Please design the work surface of a small rotary table. Fixtures bolt to it with 12 mm T-slots, and one common plate has its four M10 T-slot screws at 90 degrees on a 116 circle, with a 50 mm centring stud 5 mm long.

It sits on a spindle nose 100 h7 in diameter with a 40 mm through bore to keep open. From the nose face stand two 8 mm dowels, 9 mm high, opposite each other on an 84 circle and in line with two of those T-slot screws. Four M10 threads, 15 deep, lie on a 76 circle at 45 degrees to them. A fixed cap, 163.5 across, lies 6 mm behind the nose face and holds the spindle's lip seal, which needs shielding from chips.

Loads are 10,800 N downwards and 700 Nm of turning. Height above the nose: 40 mm at most. 300 a year, in coolant.

C45, turned to 160 mm across and 30 mm thick, then milled and ground on top.

Four T-slots run in from the rim, where nuts can enter. Each is 12 mm wide and 20 deep, with a 20 × 8 head, which leaves 10 mm below. The dowels lie under the inner ends of two slots. Their holes go right through, so they can be reamed from above, and the 9 mm dowels end 1 mm below the slot floor.

The M10 screws sit between the slots, 17 mm deep. That leaves 13 mm of plate under the heads and 12 mm of a 25 mm screw in the spindle.

A skirt reaches 5 mm down around the nose, 0.02 mm over its diameter. It stops 1 mm above the fixed cap, so chips meet a narrow gap before the seal. The centre bore is 50 mm for the top 15 mm, then 40.

CAD program (FreeCAD, mm):

```python
"""Faceplate."""

import FreeCAD as App
import Part
from FreeCAD import Vector
import math

FIT = 0.04
CLEAR, SINK = {5: 5.5, 6: 6.6, 8: 9, 10: 11}, {5: (10, 5.5), 6: (11, 6.5), 10: (18, 11)}
PIN_D = 8
NOSE_D = 100
THROUGH_BORE = 40
FACEPLATE_D, FACEPLATE_T, FACEPLATE_BORE, FACEPLATE_SINK, SKIRT = 160, 30, 50, 17, 5  # the skirt shields the nose seal
SLOT_W, SLOT_HEAD, SLOT_LIP, SLOT_DEPTH, SLOT_START = 12, 20, 12, 20, 42  # ISO 299 T-slot 12


def polar(r, angle):
    return r * math.cos(math.radians(angle)), r * math.sin(math.radians(angle))


def circle_of(d, count, start=0):
    return [polar(d / 2, start + 360 * i / count) for i in range(count)]


NOSE_SCREWS = circle_of(76, 4, 45)
NOSE_PINS = circle_of(2 * SLOT_START, 2)


def section(*corners):
    """Half section of a turned piece; each corner is (diameter, z) or (diameter, z, chamfer)."""
    points = []
    for i, (d, z, *size) in enumerate(corners):
        corner = Vector(d / 2, 0, z)
        if size:
            for near in (corners[i - 1], corners[(i + 1) % len(corners)]):
                along = Vector(near[0] / 2, 0, near[1]) - corner
                along.normalize()
                points.append(corner + along * size[0])
        else:
            points.append(corner)
    return Part.Face(Part.makePolygon(points + [points[0]]))


def at(points, z=0):
    return [Vector(x, y, z) for x, y in points]


def drill(shape, places, d, depth):
    return shape.cut([Part.makeCylinder(d / 2, depth, place, Vector(0, 0, -1)) for place in places])


def counterbore(shape, places, d, through, depth=None):
    shape = drill(shape, places, CLEAR[d], through)
    return drill(shape, places, SINK[d][0], depth or SINK[d][1])


def slot(width, height, z):
    """Slot along +x with a round inner end, running out past the rim."""
    r = width / 2
    inner, outer = SLOT_START, FACEPLATE_D
    a, b = Vector(inner, r, z), Vector(inner, -r, z)
    end = Part.Arc(a, Vector(inner - r, 0, z), b).toShape()
    sides = Part.makePolygon([b, Vector(outer, -r, z), Vector(outer, r, z), a])
    return Part.Face(Part.Wire([end] + sides.Edges)).extrude(Vector(0, 0, height))


recess, top = NOSE_D + FIT / 2, FACEPLATE_T
plate = section((THROUGH_BORE, 0), (recess, 0), (recess, -SKIRT, 0.5), (FACEPLATE_D, -SKIRT, 1), (FACEPLATE_D, top, 1),
                (FACEPLATE_BORE, top, 0.5), (FACEPLATE_BORE, top - 15), (THROUGH_BORE, top - 15))
plate = plate.revolve(Vector(0, 0, 0), Vector(0, 0, 1), 360)
for width, height in ((SLOT_W, SLOT_DEPTH), (SLOT_HEAD, SLOT_DEPTH - SLOT_LIP)):
    cutter = slot(width, height, top - SLOT_DEPTH)
    plate = plate.cut([cutter.rotated(Vector(0, 0, 0), Vector(0, 0, 1), 90 * i) for i in range(4)])
plate = plate.removeSplitter()
plate = counterbore(plate, at(NOSE_SCREWS, top), 10, top, FACEPLATE_SINK)
plate = drill(plate, at(NOSE_PINS, top), PIN_D, top)

result = plate.removeSplitter()
Part.show(result)
```
